The forearm of a welding robot joins a roll gearbox to a bending wrist. From the wrist centre: x across, y back, z up.

- Roll gearbox: output face at y = 358, 76 mm register, twelve M4 on a 57 circle. Leads arrive through its centre in a tube with a 48 x 3 head.
- Bend gearbox, left: 74 mm body, 95 mm flange seated at x = -62, twelve M3 on an 84 circle.
- Wrist bearing, right: 65 mm outside, 7 wide, outer face at x = 66, in line with the gearbox.
- The wrist between them is 108 wide and sweeps a 122 mm radius.
- Two motors, 60 square and 96 long, lie crosswise. Their belts run at x = ±78.5, with centres 285 (left) and 213 (right) from the wrist, and need tensioning.
- Tool 10 kg; peak torques 98 N m roll, 51 N m bend.
- Brackets for a hose bundle on top.
- Covers: one over each cheek and its belt, out to x = ±91, with six M4 screws; a plate under the motors at z = 14, with four.
- Zero setting: a 6 mm gauge pin passes through the left cheek into the wrist at y = -53, z = 0. For the roll, a 4 mm key lies in a slot of the elbow housing, on the right at x = 89.5, z = -7, and reaches into one in the forearm.
- 400 a year.

This is a hollow fork with a motor room behind it, so I sand-cast it in A356 with a core. It is heat-treated to T6, because the bend gearbox's M3 threads are only 6 mm long and carry tightly drawn screws. That comes before milling, because quenching warps the casting.

The fork is 112 mm wide inside and 135 mm deep, which clears the wrist. Both wrist seats are bored in one set-up to keep them in line.

Each cheek's outer face stands at 72 mm, with a pocket milled 10 mm deep for the slotted motor plates and, on the left, the gearbox's flange. The 9 mm belts run just outside it, from 74 to 83 mm, under the covers. The motors sit 56 mm above the axis and leave room below for the leads. Their 67 x 61 windows let them slide to tension the belts.

A 14 mm wall takes the roll gearbox's screws. The upper four are reached from the fork, through 8 mm driver holes. The other eight are reached along the open underside. The belly opening gives access to the motor plugs.

Two faced pads on the back have M5 threads for the brackets.

CAD program (CadQuery, mm):

```python
"""Forearm."""

import math
import cadquery as cq

FOREARM_L = 650
DRAFT = 1.5  # castings narrow both ways from a slight ridge on their parting line
STOCK = 3  # on the machined faces of castings
BEARING_PRESS = 0.02  # N7 in a housing, m5 on a shaft
LEAD_IN = 0.5
ISLAND_FILLET = 4.5
SMALL_BLEND = 3
PITCH = {4: 0.7, 5: 0.8}
CLEARANCE = {4: 4.5}
ZERO_PIN, ZERO_KEY = 6, 4  # across: a gauge pin sets the zero of the bend (J5), a key that of the roll (J4)
J4_OUT_Z, J4_OUT_D, J4_OUT_PCD, J4_OUT_ANGLES = 21, 76, 57, range(15, 360, 30)
J5_BODY, J5_PCD = 74, 84
PULLEY_PITCH, PULLEY_TEETH = 3, 30
J5_BELT = 220
J6_BELT = 172
J5_BEARING = (50, 65, 7)
RIB_W = 17
J4_SEAT_Y = -271
J4_ZERO = (-285, -272, 30, 93)
J4_ZERO_SLOT = (-7, 3.5)
J4_TUBE = (27, 24, 48, 3, 44)
CHEEK = [(0, 0, 63), (78, -57, -30), (255, -460, -470), (338, 16, 13), (326, 85, 13), (272, -600, 700), (36, 95, -30)]
FORK_IN = 56
FORK_FLOOR = 62
FORK_FACE = 72
FORK_RIM = 5
FORK_END = 135
FORK_SCREWS = [(-39, -39), (120, 0.5), (300, 17.5), (327, 86.5), (120, 73), (-39, 39)]  # of the cover on each cheek: y and z
FORK_BOSS_R = 6.5
ROOT_R, ROOT_Y, ROOT_WALL_Y, ROOT_HOLE = 78, 361, 344, 44
ROOT_SLANT = ((348, -80), (276, 18))
SCOOP = [(-27, -47, 9), (20, -30, 26), (30, 0, 26), (34, 30, 16), (-27, 37, 9)]
MOTOR_ROOM = (150, 330, 52, 90)  # y from and to, half width, roof
BELLY_Z = 14
BELLY_Y = (137, 272)
BELLY_SCREWS = [(x * s, y) for x, y in ((36, 142.5), (46, 243)) for s in (-1, 1)]
WRIST_MOTOR_Z = 56
MOTOR_WINDOW = (67, 61, 6)
PLATE_SCREWS = (80, 22)
TRUNNION_BOSS = 38
TRUNNION_X = 66
DRIVER_HOLE, J5_ZERO = 8, (-53, 0)
FOREARM_PADS, FOREARM_PAD_HALF, FOREARM_PAD_SPAN = ((146, 90), (318, 103)), 28, 38  # for a dress pack, along the middle of its back: y and top
PLANES = {"X": "YZ", "Y": "XZ", "Z": "XY"}


def outward(face):
    """1 if the face looks along the normal of its workplane, else -1."""
    return 1 if (face[0][0] == "+") != (face[0][1] == "Y") else -1


def plane_of(face):
    return cq.Workplane(PLANES[face[0][1]], origin=tuple(face[1] * (axis == face[0][1]) for axis in "XYZ"))


def raised(face, height):
    return face[0], face[1] + height * int(face[0][0] + "1")


def polar(radius, degrees, centre=(0, 0)):
    return centre[0] + radius * math.cos(math.radians(degrees)), centre[1] + radius * math.sin(math.radians(degrees))


def bolt_circle(pcd, count):
    return [polar(pcd / 2, k * 360 / count) for k in range(count)]


def grid(width, height, centre=(0, 0)):
    return [(centre[0] + i * width / 2, centre[1] + j * height / 2) for i, j in ((-1, -1), (1, -1), (1, 1), (-1, 1))]


def oblong(u0, u1, v0, v1, r):
    return [(u0 + r, v0 + r, r), (u1 - r, v0 + r, r), (u1 - r, v1 - r, r), (u0 + r, v1 - r, r)]


def contour(face, circles, inset=0):
    """A band laid anticlockwise round circles (u, v, r) on the face; r < 0 is a hollow, r = 0 a sharp corner."""
    if len(circles) == 1:
        u, v, r = circles[0]
        return plane_of(face).moveTo(u, v).circle(r - inset)
    sides = [
        math.degrees(math.atan2(b[1] - a[1], b[0] - a[0]) - math.acos((a[2] - b[2]) / math.dist(a[:2], b[:2])))
        for a, b in zip(circles, circles[1:] + circles[:1])
    ]
    arcs = []
    for k, (u, v, r) in enumerate(circles):
        sweep = (sides[k] - sides[k - 1]) % 360
        sweep -= 360 * (r < 0 or r == 0 and sweep > 180)
        if r:
            radius, centre = r - inset, (u, v)
        else:
            radius, centre = 0, polar(-inset / math.cos(math.radians(sweep / 2)), sides[k - 1] + sweep / 2, (u, v))
        arcs.append([polar(radius, sides[k - 1] + sweep * share, centre) for share in (0, 0.5, 1)])
    outline = plane_of(face).moveTo(*arcs[0][0])
    for k, (start, middle, end) in enumerate(arcs):
        if k:
            outline = outline.lineTo(*start)
        if math.dist(start, end) > 1e-6:
            outline = outline.threePointArc(middle, end)
    return outline.close()


def filleted(points):
    """The circles for contour() of a polygon whose corners (u, v) or (u, v, radius) are given."""
    if sum(a[0] * b[1] - a[1] * b[0] for a, b in zip(points, points[1:] + points[:1])) < 0:
        points = points[::-1]
    circles = []
    for before, (u, v, *r), after in zip(points[-1:] + points, points, points[1:] + points[:1]):
        come, go = (math.degrees(math.atan2(q[1] - p[1], q[0] - p[0])) for p, q in ((before, (u, v)), ((u, v), after)))
        turn = (go - come + 180) % 360 - 180
        radius = math.copysign(r[0], turn) if r else 0
        circles.append((*polar(radius / math.cos(math.radians(turn / 2)), come + turn / 2 + 90, (u, v)), radius))
    return circles


def block(face, circles, height):
    """Extrudes a contour out of the face."""
    return contour(face, circles).extrude(height * outward(face))


def tapered(face, circles, height, inset=0, edge=0, draft=DRAFT):
    """A contour that narrows as it rises from the face, its top edge rounded."""
    bottom = contour(face, circles, inset).val()
    top = contour(raised(face, height), circles, inset + height * math.tan(math.radians(draft))).val()
    solid = cq.Workplane(obj=cq.Solid.makeLoft([bottom, top], True))
    if edge:
        solid = solid.faces(face[0].replace("+", ">").replace("-", "<")).edges().fillet(edge)
    return solid


def drawn(circles, x0, x1, inset=0, edge=0, draft=DRAFT, parting=0):
    """A side outline from x0 to x1 that narrows both ways from a casting's parting plane."""
    halves = [
        tapered((way, parting), circles, abs(end - parting), inset, edge, draft)
        for way, end in (("-X", x0), ("+X", x1)) if end != parting
    ]
    return halves[0].union(halves[1]) if halves[1:] else halves[0]


def drilled(face, points, d, depth):
    return plane_of(raised(face, 0.2)).pushPoints(points).circle(d / 2).extrude(-(depth + 0.2) * outward(face))


def tapped(face, points, d, depth):
    return drilled(face, points, d, depth).union(drilled(face, points, d - PITCH[d], depth + 2.5 * PITCH[d]))


def bore(face, d, depth):
    """A fit, with a lead-in."""
    plane = plane_of(raised(face, 0.2)).plane
    lead = cq.Solid.makeCone(d / 2 + LEAD_IN + 0.2, d / 2, LEAD_IN + 0.2, plane.origin, plane.zDir * -outward(face))
    return drilled(face, [(0, 0)], d, depth).union(cq.Workplane(obj=lead))


def belt_pocket(side):
    """Where an island meets the wall, the corner keeps the cutter's radius."""
    face = ("+X", side * FORK_FLOOR)
    floor = cq.Face.makeFromWires(contour(face, [(y, z, r - FORK_RIM) for y, z, r in CHEEK]).val())
    bosses = [cq.Face.makeFromWires(w) for w in plane_of(face).pushPoints(FORK_SCREWS).circle(FORK_BOSS_R).vals()]
    outline = floor.cut(*bosses).Faces()[0].outerWire().offset2D(-ISLAND_FILLET)[0].offset2D(ISLAND_FILLET)[0]
    pocket = cq.Workplane(obj=cq.Solid.extrudeLinear(outline, [], cq.Vector(side * 11, 0, 0)))
    if side > 0:
        pocket = pocket.cut(plane_of(raised(face, -1)).circle(TRUNNION_BOSS).extrude(13))
    return pocket


def motor_place(belt):
    centres = (belt - PULLEY_TEETH) * PULLEY_PITCH / 2
    return math.sqrt(centres**2 - WRIST_MOTOR_Z**2), WRIST_MOTOR_Z


J4_OUT_Y = FOREARM_L + J4_SEAT_Y - J4_OUT_Z
J5_MOTOR, J6_MOTOR = motor_place(J5_BELT), motor_place(J6_BELT)
J4_OUT_HOLES = [polar(J4_OUT_PCD / 2, a) for a in J4_OUT_ANGLES]

# casting
root = (
    cq.Workplane("XZ", origin=(0, 250, 0)).circle(ROOT_R).extrude(250 - ROOT_Y)
    .intersect(drawn(filleted([*ROOT_SLANT, (ROOT_SLANT[1][0], 100), (400, 100), (400, -110), (ROOT_SLANT[0][0], -110)]), -90, 90, draft=4))
)
swell = -FORK_FACE * math.tan(math.radians(DRAFT))
body = drawn(CHEEK, -FORK_FACE - STOCK, FORK_FACE + STOCK, swell).union(root)
for y, top in FOREARM_PADS:
    bar = drawn(oblong(y - RIB_W / 2 - 1, y + RIB_W / 2 + 1, top - 16, top + STOCK, 0), -FOREARM_PAD_HALF, FOREARM_PAD_HALF)
    body = body.union(bar.faces("<X or >X").edges("|Z").fillet(RIB_W / 2 - 2))
body = body.union(drawn(oblong(ROOT_WALL_Y - 1, ROOT_Y - 2, -J4_ZERO[2] / 2, 1, 2), 60, J4_ZERO[3] - 2, parting=60))
for z in (-6.5, 1.5):
    body = body.union(drawn(oblong(-CHEEK[0][2] - 4, -55, z, z + 5, 2), -FORK_FACE - 1, -30, parting=-30))

# core
motor_room = drawn(
    filleted([
        (MOTOR_ROOM[0], 0), (MOTOR_ROOM[1] - 52, 0), (MOTOR_ROOM[1] - 36, 22), (MOTOR_ROOM[1], 22, 4),
        (MOTOR_ROOM[1], MOTOR_ROOM[3], 8), (MOTOR_ROOM[0] + 45, MOTOR_ROOM[3], 40), (MOTOR_ROOM[0], MOTOR_ROOM[3] - 8, 8),
    ]),
    -MOTOR_ROOM[2], MOTOR_ROOM[2], edge=SMALL_BLEND, draft=0.5,
)
belly_bosses = (
    cq.Workplane("XY", origin=(0, 0, BELLY_Z - STOCK - 0.5))
    .pushPoints([(x + math.copysign(8.5, x), y) for x, y in BELLY_SCREWS[2:]])
    .slot2D(30, 13).extrude(14.5)
)
core = (
    block(("+Z", -110), oblong(-FORK_IN, FORK_IN, -130, FORK_END, 30), 250)
    .union(block(("+Z", -110), oblong(-FORK_IN + 0.5, FORK_IN - 0.5, 90, BELLY_Y[1] + 8, 4), 110 + BELLY_Z - STOCK))
    .union(motor_room)
    .union(block(("-Y", ROOT_WALL_Y - STOCK), SCOOP, 90))
    .cut(belly_bosses)
)
forearm = body.cut(core)

# pads
for y, top in FOREARM_PADS:
    pad = oblong(-FOREARM_PAD_HALF - 4, FOREARM_PAD_HALF + 4, y - RIB_W / 2 - 4, y + RIB_W / 2 + 4, 6)
    forearm = (
        forearm.cut(block(("+Z", top), pad, STOCK + 1))
        .cut(tapped(("+Z", top), [(-FOREARM_PAD_SPAN / 2, y), (FOREARM_PAD_SPAN / 2, y)], 5, 8))
    )

# screw face and belly
forearm = (
    forearm.cut(block(("-Y", ROOT_WALL_Y), [(0, 0, J4_OUT_PCD / 2 + 4.5)], STOCK + 1))
    .cut(block(("-Z", BELLY_Z), oblong(-FORK_IN + 1, FORK_IN - 1, FORK_END - 14, BELLY_Y[1] + 4, 6), STOCK + 1))
    .cut(tapped(("-Z", BELLY_Z), BELLY_SCREWS, 4, 7.5))
)

# J4 output, its screws, driver holes and zero slot
zero_slot = [(y, J4_ZERO_SLOT[0], ZERO_KEY / 2) for y in (ROOT_WALL_Y - 3, ROOT_Y)]
forearm = (
    forearm.cut(bore(("+Y", ROOT_Y), J4_OUT_D, ROOT_Y - J4_OUT_Y))
    .cut(drilled(("+Y", ROOT_Y), [(0, 0)], J4_TUBE[2] + 0.2, ROOT_Y - J4_OUT_Y + J4_TUBE[3]))
    .cut(drilled(("+Y", ROOT_Y), [(0, 0)], ROOT_HOLE, ROOT_Y - ROOT_WALL_Y + STOCK + 1))
    .cut(drilled(("+Y", J4_OUT_Y), J4_OUT_HOLES, CLEARANCE[4], J4_OUT_Y - ROOT_WALL_Y + 0.5))
    .cut(drilled(("-Y", FORK_END), [(x, z) for x, z in J4_OUT_HOLES if z > BELLY_Z], DRIVER_HOLE, MOTOR_ROOM[0] - FORK_END + 0.5))
    .cut(block(("+X", J4_ZERO[3] - 2 - J4_ZERO_SLOT[1]), zero_slot, 10))
)

# cover faces, belt pockets and motor windows
for way, side, (y, z) in (("-X", -1, J5_MOTOR), ("+X", 1, J6_MOTOR)):
    window = oblong(y - MOTOR_WINDOW[0] / 2, y + MOTOR_WINDOW[0] / 2, z - MOTOR_WINDOW[1] / 2, z + MOTOR_WINDOW[1] / 2, MOTOR_WINDOW[2])
    forearm = (
        forearm.cut(block((way, side * FORK_FACE), [(u, v, r + 1) for u, v, r in CHEEK], 12))
        .cut(belt_pocket(side))
        .cut(block((way, side * (MOTOR_ROOM[2] - 3)), window, 14))
        .cut(tapped((way, side * FORK_FLOOR), grid(*PLATE_SCREWS, (y, z)), 4, 7.5))
        .cut(tapped((way, side * FORK_FACE), FORK_SCREWS, 4, 9))
    )

# J5 reducer, its case screws and zero pin; wrist bearing
forearm = (
    forearm.cut(bore(("-X", -FORK_FLOOR), J5_BODY, FORK_FLOOR - FORK_IN + 1))
    .cut(drilled(("-X", -FORK_FLOOR), bolt_circle(J5_PCD, 12), 3, FORK_FLOOR - FORK_IN + 0.5))
    .cut(drilled(("-X", -FORK_FLOOR), [J5_ZERO], ZERO_PIN, FORK_FLOOR - FORK_IN + 0.5))
    .cut(block(("+X", TRUNNION_X), [(0, 0, TRUNNION_BOSS + 4)], 10))
    .cut(bore(("+X", TRUNNION_X), J5_BEARING[1] - BEARING_PRESS, TRUNNION_X - FORK_IN + 1))
)

result = forearm
```
